One pin on an actuator's slider keeps it from turning, ends its travel and signals home. Heights are from the tube's axis.

- Slider: M2 thread from 2.0 to 5.4 mm, then a seat 2.5 mm across up to 7.2 mm.
- Tube: wall from 7.5 to 10 mm, with a slot 2.53 mm wide and round ends. The pin goes in from above through this slot.
- Fork sensor, fitted afterwards: gap 6 mm wide from 10.5 to 16.5 mm, beam between 12.6 and 14.4 mm. At the lower stop the beam lies 0.5 mm beyond the pin's axis. It must be broken at least 1 mm before that stop.
- Torque 14 mN m, carried by the slot's sides while sliding 25 mm.
- 44 N against either end of the slot.
- 500,000 lifts, dry. 1,500 pins a year.

Sliding dry along a slot edge for years wants a hard, smooth shank. I turn the pin from 420 stainless, harden it to about 50 HRC, and grind the shank to 2.47 mm. That leaves 0.06 mm in the slot.

At the stop, 44 N may act at the wall's outer edge, 2.8 mm above the slider: 44 x 2.8 / 1.48 = 83 MPa in the shank. That holds because the shank's foot sits in the slider's seat. Carried by the 1.5 mm thread neck alone, the same load at mid-wall would give about 445 MPa.

The head is 4 mm across and runs from 10.5 to 15.5 mm, so it clears the tube by 0.5 mm and covers the whole beam. It breaks the beam 1.5 mm before the stop; a head no wider than the shank would manage only 0.7 mm. A driver slot in the top, 1 mm wide, lets it be screwed in from above.

The part in CadQuery (millimetres):

```python
"""Flag pin; z = 0 is the shank's foot, 5.4 mm above the tube's axis."""

import cadquery as cq

EDGE = 0.3
SNUG = 0.03
FLAG_SEAT_D = 2.5  # the seat backs the thread's neck against bending
FLAG_SHANK_D = FLAG_SEAT_D - SNUG
SLIDER_D = 14.4
PIN_SINK = 1.8
FLAG_D, FLAG_L, FLAG_FROM, FLAG_STUD_L, DRIVER_W, DRIVER_DEEP = 4, 5, 10.5, 3.2, 1, 0.8
FLAG_SEAT = SLIDER_D / 2 - PIN_SINK
FLAG_RELIEF = 1
FLAG_RELIEF_D = 1.5


def turned(points):
    """A turned piece, from the (diameter, z) corners of its half section."""
    return cq.Workplane("XZ").polyline([(d / 2, z) for d, z in points]).close().revolve(360, (0, 0), (0, 1))


FLAG_SHANK_L = FLAG_FROM - FLAG_SEAT

pin = turned([(0, -FLAG_STUD_L), (2 - 2 * EDGE, -FLAG_STUD_L), (2, EDGE - FLAG_STUD_L), (2, -FLAG_RELIEF), (FLAG_RELIEF_D, -FLAG_RELIEF), (FLAG_RELIEF_D, 0),
              (FLAG_SHANK_D, 0), (FLAG_SHANK_D, FLAG_SHANK_L), (FLAG_D, FLAG_SHANK_L), (FLAG_D, FLAG_SHANK_L + FLAG_L - EDGE),
              (FLAG_D - 2 * EDGE, FLAG_SHANK_L + FLAG_L), (0, FLAG_SHANK_L + FLAG_L)])
driver_slot = cq.Workplane("XY", origin=(0, 0, FLAG_SHANK_L + FLAG_L)).box(DRIVER_W, FLAG_D, 2 * DRIVER_DEEP)

result = pin.cut(driver_slot)
```
